- Carries one motor, one light and one leg of a quadcopter, and folds by hand. The same arm fits all four corners: 20,000 a year.
- Datum: hinge axis at the arm's underside, x outward, z up; mm.
- Hinge: bracket lugs 23.4 apart. M3 screws enter from above and below, into 4 mm inserts. A lock screw does so from above at x -7.
- Three 1.8 mm wires, a 1.5 mm lead and, in the rear arms, a 0.8 mm aerial wire pass through the hinge, near its axis. The plugs of the three wires lie in a clip 8.5 across.
- Motor: axis x 61.5, seat z 24.5, bell 23 across, M2 screws on 16 and 12 mm circles.
- Light: board and lens hang under the motor's seat from a screw at x 48.
- Leg: M2 pivot at x 36.3, z -3.7, in a fork 3.9 wide. A hard landing puts 37 N up on the foot, 20 outboard of this pivot; the leg's shoulder then bears on the arm's underside, between x 37.3 and 41.
- Parts may strike the ground.

Wires, plugs and light all want to lie inside, so I make the arm a channel, open at the top, with 2.5 mm walls. Sunken panels and windows lighten the walls, and crossed bars stand in for part of the floor. At this volume, moulding with side slides pays, and PA6-GF30 gives the stiffness.

No pin crosses the hinge. Two knuckles, each 4 mm high, hold the inserts, and the 15 mm between them is the wires' way. A short tail carries the lock's insert.

The landing is the hard case. Two ribs, 1.8 mm thick and 6 mm deep with the floor, run from wall to wall over the leg. If the leg bears under the outer one, 2.8 mm from the pivot, that rib takes 37 x 20 / 2.8 = 264 N in the middle of an 11.6 mm span: 71 MPa. A 5 mm strip of the bare 1.8 mm floor would see about 280.

The leg's lug is 6.6 mm wide round a 2.1 mm hole: 264 - 37 = 227 N on 17 mm² is 13 MPa. At the tip a curved bumper rises 10.5 mm above the motor's seat, 0.5 mm clear of the bell.

The model, in FreeCAD:

```python
"""Arm."""

import math
import FreeCAD as App
import Part
from FreeCAD import Vector

DRAFT = 1.0
LEAST_DRAFT = 0.6
CLEAR = 2.4
LEG_HOLE = 2.1
LEAD_IN = 0.5
ARM_LENGTH = 61.5
ARM_DEPTH = 23
ARM_HALF, ARM_FLARE, ARM_WALL, ARM_RELIEF = 6.75, 0.04, 2.5, 1.2
ARM_PROFILE = [(-3, 0), (41, 0), (52.5, 21), (52.5, 35), (49.3, 35), (42.5, ARM_DEPTH), (-3, ARM_DEPTH)]
ARM_PANELS = [
    [(1, 11.5), (6.6, 20.8), (1, 20.8)],
    [(1, 2), (4.3, 2), (1, 7)],
    [(2, 9.8), (5.7, 4), (10.6, 13.6), (24.2, 13.6), (28.6, 20.8), (8.6, 20.8)],
    [(25.3, 11.5), (29.2, 2.2), (40, 2.2), (30.6, 20.2)],
    [(44.2, 22), (47.2, 14.6), (50.6, 21.5), (50.6, 33)],
]
ARM_WINDOWS = [
    [(6.6, 2.2), (27.2, 2.2), (23.3, 12), (11.6, 12)],
    [(32.3, 20.8), (41.3, 3.8), (45.9, 12.6), (42.6, 20.8)],
]
KNUCKLE, KNUCKLE_END, INSERT_HOLE, ARM_FLOOR, FLOOR_END = 4, 4, 4, 1.8, 41
LEG_RIBS, LEG_RIB, LEG_RIB_TOP = (35.8, 39.1), 1.8, 6
CROSS_X, CROSS_SPAN, CROSS_BAR = 16.5, 12, 1.5
FLOOR_OPENING = (6, 28)
SEAT_Z, SEAT_TOP, SEAT_START, SEAT_HALF = 22, 24.5, 45.5, 9.3
CUP_IN, CUP_OUT, CUP_TOP, CUP_HALF, CUP_TAB = 12.1, 13.8, 35, 8, (5, 1.6)
LOCK_RADIUS, TAIL_R = 7, 3.5
LENS_SCREW_X = 48
MOTOR_HOLES = [(r * math.cos(math.radians(a)), r * math.sin(math.radians(a))) for r, a in ((8, 45), (6, 135), (8, 225), (6, 315))]  # M2 on 16 and 12 mm
LEG_PIVOT = (36.3, -3.7)
LUG_HALF = 1.9
LUG_R = 3.3


def outline(points, radius=0.0):
    """A flat polygon, its corners rounded."""
    points = [Vector(x, y, 0) for x, y in points]
    if not radius:
        return Part.Face(Part.makePolygon(points + points[:1]))
    corners = []
    for before, at, after in zip(points[-1:] + points[:-1], points, points[1:] + points[:1]):
        a = (before - at).normalize()
        b = (after - at).normalize()
        half = a.getAngle(b) / 2
        middle = (a + b).normalize()
        reach = radius / math.tan(half)
        corners.append((at + a * reach, at + middle * (radius / math.sin(half) - radius), at + b * reach))
    edges = []
    for corner, following in zip(corners, corners[1:] + corners[:1]):
        edges.append(Part.Arc(*corner).toShape())
        edges.append(Part.LineSegment(corner[2], following[0]).toShape())
    return Part.Face(Part.Wire(edges))


def both_sides(half):
    """The whole of an outline that is symmetric about x = 0."""
    return list(half) + [(-x, y) for x, y in reversed(half) if x]


def oblong(x0, x1, y0, y1):
    return outline([(x0, y0), (x1, y0), (x1, y1), (x0, y1)])


def peg(at, d, length, draft=0.0):
    """A round pin or boss that starts at a point and narrows by its draft."""
    if not draft:
        return Part.makeCylinder(d / 2, length, Vector(*at))
    return Part.makeCone(d / 2, d / 2 - rise(length, draft), length, Vector(*at))


def rise(run, degrees):
    return run * math.tan(math.radians(degrees))


def loft(lower, z0, upper, z1):
    """A solid with straight sides between two flat outlines."""
    return Part.makeLoft([lower.translated(Vector(0, 0, z0)).OuterWire, upper.translated(Vector(0, 0, z1)).OuterWire], True, True)


def across(y):
    """The x-z plane at y."""
    return App.Placement(Vector(0, y, 0), App.Rotation(Vector(1, 0, 0), 90))


def arm_half(x, inset=0.0):
    return ARM_HALF + ARM_FLARE * x - inset


def arm_plan(x0, x1, inset=0.0):
    return outline([(x0, -arm_half(x0, inset)), (x1, -arm_half(x1, inset)), (x1, arm_half(x1, inset)), (x0, arm_half(x0, inset))])


def through_arm(points, radius=0.0):
    """A shape of the arm's side view, drawn right through it."""
    return outline(points, radius).transformed(across(20).toMatrix()).extrude(Vector(0, -40, 0))


UNDER_SEAT = [(SEAT_START, SEAT_Z), (SEAT_START - 1.6, -1), (60, -1), (60, SEAT_Z)]


def wire_way():
    """The room between the knuckles. No pin crosses it, so the wires pass through the hinge's axis; its mouth is flared."""
    half, root = arm_half(KNUCKLE_END, ARM_WALL) - 0.05, ARM_PROFILE[0][0]
    plan = [(-11, half + 0.5), (root, half + 0.4), (root + 1.5, half - 0.1), (KNUCKLE_END + 0.5, half - 0.2)]
    heights = [(-11, KNUCKLE - 0.2), (KNUCKLE_END + 1, KNUCKLE), (KNUCKLE_END + 1, ARM_DEPTH - KNUCKLE - 0.02), (-11, ARM_DEPTH - KNUCKLE + 0.15)]
    return outline(plan + [(x, -y) for x, y in reversed(plan)]).extrude(Vector(0, 0, ARM_DEPTH)).common(through_arm(heights))


def arm_channel():
    return loft(arm_plan(KNUCKLE_END + 0.2, 56, ARM_WALL + 0.15), -1, arm_plan(KNUCKLE_END - 0.2, 56, ARM_WALL - 0.25), 36)


def arm_hollow():
    """The room under the motor's seat."""
    walls = loft(arm_plan(40, 56, ARM_WALL - 0.3), -1, arm_plan(40, 56, ARM_WALL), SEAT_Z)
    return walls.common(through_arm(UNDER_SEAT))


def motor_room():
    return peg((ARM_LENGTH, 0, SEAT_TOP), 2 * CUP_IN, 12, -DRAFT)


def turned_part(profile):
    return outline(profile).transformed(across(0).toMatrix()).revolve(Vector(0, 0, 0), Vector(0, 0, 1), 360)


def slot(x0, x1, r, z):
    """The wire of a slot along x, its ends centred on x0 and x1."""
    return Part.Wire([
        Part.LineSegment(Vector(x0, -r, z), Vector(x1, -r, z)).toShape(),
        Part.Arc(Vector(x1, -r, z), Vector(x1 + r, 0, z), Vector(x1, r, z)).toShape(),
        Part.LineSegment(Vector(x1, r, z), Vector(x0, r, z)).toShape(),
        Part.Arc(Vector(x0, r, z), Vector(x0 - r, 0, z), Vector(x0, -r, z)).toShape(),
    ])


plan = [(-3, 5.6), (-1, arm_half(-1)), (53, arm_half(53))]
part = outline(plan + [(x, -y) for x, y in reversed(plan)]).extrude(Vector(0, 0, CUP_TOP))
part = part.common(through_arm(ARM_PROFILE))

# The lattice of each wall: sunken panels and windows.
web = arm_plan(-4, 54, ARM_RELIEF).extrude(Vector(0, 0, CUP_TOP))
for panel in ARM_PANELS:
    part = part.cut(through_arm(panel, 0.3).cut(web))
for window in ARM_WINDOWS:
    part = part.cut(through_arm(window, 0.5))

# The channel: open upward, and downward under the motor's seat.
above = [(0, ARM_FLOOR), (FLOOR_END, ARM_FLOOR), (FLOOR_END - 0.2, -1), UNDER_SEAT[1], UNDER_SEAT[0], (SEAT_START, SEAT_TOP), (60, SEAT_TOP), (60, 37), (0, 37)]
part = part.cut(arm_channel().common(through_arm(above)))
part = part.cut(arm_hollow())

# Crossed bars in the floor.
opening = arm_plan(*FLOOR_OPENING, ARM_WALL + 0.2).extrude(Vector(0, 0, ARM_FLOOR))
for way in (1, -1):
    bar = Part.makeBox(2 * CROSS_SPAN, CROSS_BAR, ARM_FLOOR, Vector(-CROSS_SPAN, -CROSS_BAR / 2, 0))
    bar.rotate(Vector(0, 0, 0), Vector(0, 0, 1), way * math.degrees(math.atan2(2 * arm_half(CROSS_X, ARM_WALL), CROSS_SPAN)))
    bar.translate(Vector(CROSS_X, 0, 0))
    opening = opening.cut(bar)
part = part.cut(opening)

# Tail for the lock screw's insert, and the round end of the lower knuckle; both lead the arm in between the bracket's lugs
tail = Part.makeLoft([
    slot(-LOCK_RADIUS, -0.4, TAIL_R, ARM_DEPTH - KNUCKLE),
    slot(-LOCK_RADIUS, -0.4, TAIL_R - rise(KNUCKLE - LEAD_IN, LEAST_DRAFT), ARM_DEPTH - LEAD_IN),
    slot(-LOCK_RADIUS, -0.4, TAIL_R - rise(KNUCKLE, LEAST_DRAFT) - LEAD_IN, ARM_DEPTH),
], True, True)
part = part.fuse(tail)
r = KNUCKLE_END - 0.25
part = part.fuse(turned_part([(0, 0), (r - LEAD_IN, 0), (r, LEAD_IN), (r, KNUCKLE), (0, KNUCKLE)])).removeSplitter()
part = part.cut(wire_way())
part = part.cut(peg((-LOCK_RADIUS, 0, ARM_DEPTH - KNUCKLE), INSERT_HOLE, KNUCKLE))
part = part.cut(peg((0, 0, 0), INSERT_HOLE, ARM_DEPTH))

# Lug of the leg, narrowed at its tip to enter the leg's fork.
x, z = LEG_PIVOT
lug = Part.makeCylinder(LUG_R, 40, Vector(x, -20, z), Vector(0, 1, 0))
lug = lug.fuse(through_arm([(x - LUG_R, z - 0.1), (x + LUG_R, z - 0.1), (x + LUG_R + 0.2, 0.5), (x - LUG_R - 0.5, 0.5)]))
lug = lug.cut(Part.makeCylinder(LEG_HOLE / 2, 40, Vector(x, -20, z), Vector(0, 1, 0)))
tip = both_sides([(LUG_HALF - LEAD_IN, z - LUG_R - 0.2), (LUG_HALF, z - LUG_R + 0.9), (LUG_HALF, 1)])
side = App.Placement(Vector(x - 5, 0, 0), App.Rotation(Vector(1, 1, 1), 120))  # the y-z plane
part = part.fuse(lug.common(outline(tip).transformed(side.toMatrix()).extrude(Vector(10, 0, 0)))).removeSplitter()

# Ribs from wall to wall take the landing: the pull of the lug and the push of the leg's shoulder
d = rise(LEG_RIB_TOP - ARM_FLOOR, LEAST_DRAFT)
for x in LEG_RIBS:
    x0, x1, inset = x - LEG_RIB / 2, x + LEG_RIB / 2, ARM_WALL - 0.4
    part = part.fuse(loft(arm_plan(x0, x1, inset), ARM_FLOOR, arm_plan(x0 + d, x1 - d, inset + d), LEG_RIB_TOP))
part = part.removeSplitter()

# Seat of the motor, and the bumper at its tip.
part = part.cut(motor_room())
seat = outline([(51, -arm_half(51, 0.1)), (ARM_LENGTH, -SEAT_HALF - 0.7), (77, -CUP_HALF + 0.6), (77, CUP_HALF - 0.6), (ARM_LENGTH, SEAT_HALF + 0.7), (51, arm_half(51, 0.1))])
seat = seat.translated(Vector(0, 0, SEAT_Z)).extrude(Vector(0, 0, SEAT_TOP - SEAT_Z))
part = part.fuse(seat.common(peg((ARM_LENGTH, 0, SEAT_Z), 2 * CUP_OUT, SEAT_TOP - SEAT_Z))).removeSplitter()
bumper = peg((ARM_LENGTH, 0, SEAT_Z), 2 * CUP_OUT, CUP_TOP - SEAT_Z, LEAST_DRAFT).cut(peg((ARM_LENGTH, 0, SEAT_TOP), 2 * CUP_IN - 0.2, 12, -LEAST_DRAFT))
d = rise(CUP_TOP - SEAT_TOP, DRAFT)
part = part.fuse(bumper.common(loft(
    oblong(ARM_LENGTH + 5, 80, -CUP_HALF, CUP_HALF), SEAT_TOP,
    oblong(ARM_LENGTH + 5 + d, 80 - d, -CUP_HALF + d, CUP_HALF - d), CUP_TOP)))
tip, (width, drop) = ARM_LENGTH + CUP_OUT, CUP_TAB
d = rise(drop, 5)
part = part.fuse(loft(
    oblong(tip - 2 + d, tip - 0.3 - d, -width / 2 + d, width / 2 - d), SEAT_Z - drop,
    oblong(tip - 2, tip - 0.3, -width / 2, width / 2), SEAT_Z)).removeSplitter()

thick = SEAT_TOP - SEAT_Z
part = part.cut(peg((ARM_LENGTH, 0, SEAT_Z), 6, thick))
for x, y in MOTOR_HOLES:
    part = part.cut(peg((ARM_LENGTH + x, y, SEAT_Z), 2.2, thick))
for y in (SEAT_HALF + 0.7, -SEAT_HALF - 0.7):
    part = part.cut(Part.makeBox(3, 2, thick, Vector(ARM_LENGTH - 1.5, y - 1, SEAT_Z)))  # notches for the tabs of a propeller guard, which isn't part of this craft
part = part.cut(peg((LENS_SCREW_X, 0, SEAT_Z), CLEAR, thick))

result = part.removeSplitter()
Part.show(result)
```
